Each cylinder of the grab hangs from a 65 mm pin between two of these lugs. All sizes are from the pin's axis.

- The body's upright face is 172 mm inboard; the underside of its top plate is 90 mm above and ends about 70 mm inboard.
- The lugs' inner faces are 44 mm from the cylinder's middle plane, and 100 mm thrust washers run on them.
- One lug of each pair carries a 106 mm round collar on its outside, with an 8 mm bead round it.
- Beyond 70 mm from the pin, the cylinder is wider than the gap.

The cylinder pushes with 275 kN and pulls with 166 kN, once each per grip, while it leans outward between 23° and 31° from upright. Both bores of a pair must line up. We build 300 lugs a year.

The push runs up and inboard, but passes outside the top plate's edge: at the level of its underside it is only 38 to 54 mm inboard. It therefore bends the lug too, and the lug fills the corner between face and top plate: 92 mm of seam above and 185 mm down the face. It is cut from 35 mm S355. At 23°, each lug's 137,500 N passes 133 mm from the centroid of the two seams. This moment of 18.3 kNm and the push itself load them to about 55 MPa, at the outer end of the upper seam.

The load reverses, and an unwelded root would crack. Both seams are therefore bevelled 16 mm from each side, leaving a 3 mm land, and welded right through.

The round end has a 62 mm radius. The collar and its bead need 61 mm, and the cylinder leaves 70 mm. In the pull, the two 29.5 mm walls beside the bore carry 83,000 / (2 × 29.5 × 35) = 40 MPa. The push bears on the bore with 137,500 / (65 × 35) = 60 MPa.

Two 6 mm holes hold the lugs in a fixture. The 65 mm bore is finished in line after welding, because the heat moves the plates.

The model, in build123d:

```python
"""Head lug, with its bore as finished. The pin's axis is at the origin, x points outboard and y up.

The radii and heights below are from the grab's upright middle axis and from the floor under the open grab.
"""

from functools import cache
from math import acos, atan2, cos, degrees, hypot, radians, sin
from build123d import *

HEAD_PIN = (402, 1800)                  # radius, height
EYE_PIN_D = 65
LEAD_IN = 1
CORE_R = 230
TOP_Z = 1890
LUG_T = 35
HEAD_LUG_R = 62
LUG_BEVEL = 16                                       # from both faces, where the lug is welded to the body
FIXTURE_D = 6                                        # holes that hold the lugs for boring
HEAD_FIXTURE = [(-140, -50), (-130, 55)]
HEAD_LUG_FOOT, HEAD_LUG_TOP = 1705, 322


def polar(radius, angle, centre=(0, 0)):
    return (centre[0] + radius * cos(radians(angle)), centre[1] + radius * sin(radians(angle)))


def tangent_angle(point, radius, side, centre=(0, 0)):
    """Where, round a circle, the tangent from a point touches it: anticlockwise of the point for side 1."""
    dx, dy = point[0] - centre[0], point[1] - centre[1]
    return degrees(atan2(dy, dx) + side * acos(radius / hypot(dx, dy)))


DOWN = (Align.CENTER, Align.CENTER, Align.MAX)


def bore_lead_in(part, d, ends=(-1,)):
    """The mouths of a bore along z, for a chamfer."""
    rims = part.edges().filter_by(GeomType.CIRCLE).filter_by(lambda e: abs(e.radius - d / 2) < 1e-4).group_by(Axis.Z)
    return [edge for end in ends for edge in rims[end]]


def weld_groove(seam):
    """A vee with round ends along the corners of a seam, below z = 0, to be subtracted."""
    with BuildPart() as vee:
        for start, end in zip(seam, seam[1:]):
            run = Vector(end) - Vector(start)
            with BuildSketch(Plane(origin=start, x_dir=(-run.Y, run.X, 0), z_dir=run)):
                Polygon((-LUG_BEVEL, 0), (0, -LUG_BEVEL), (LUG_BEVEL, 0), align=None)
            extrude(amount=run.length)
        with Locations(*seam):
            Cone(0, LUG_BEVEL, LUG_BEVEL, align=DOWN)
    return vee.part


def lug_outline(radius, *corners):
    """Round about the pin, with tangents to the first and last of the corners, which run anticlockwise."""
    start, end = tangent_angle(corners[-1], radius, 1), tangent_angle(corners[0], radius, -1)
    with BuildSketch() as outline:
        with BuildLine():
            Polyline(polar(radius, end), *corners, polar(radius, start))
            CenterArc((0, 0), radius, start, (end - start) % 360)
        make_face()
    return outline.sketch


def head_lug_seam():
    """Under the top plate, and down the core."""
    core, top = CORE_R - HEAD_PIN[0], TOP_Z - HEAD_PIN[1]
    return [(HEAD_LUG_TOP - HEAD_PIN[0], top), (core, top), (core, HEAD_LUG_FOOT - HEAD_PIN[1])]


@cache
def head_lug_outline():
    return lug_outline(HEAD_LUG_R, *head_lug_seam())


outline = head_lug_outline()
thickness = LUG_T
bore = EYE_PIN_D
fixture = HEAD_FIXTURE
seam = head_lug_seam()

with BuildPart() as plate:
    extrude(outline, thickness, dir=(0, 0, 1))
    if seam:
        vee = weld_groove(seam)
        add([Pos(0, 0, thickness) * vee, vee.mirror(Plane.XY)], mode=Mode.SUBTRACT)
    Hole(bore / 2)
    chamfer(bore_lead_in(plate, bore), LEAD_IN)
    with Locations(*fixture):
        Hole(FIXTURE_D / 2)

result = plate.part
```
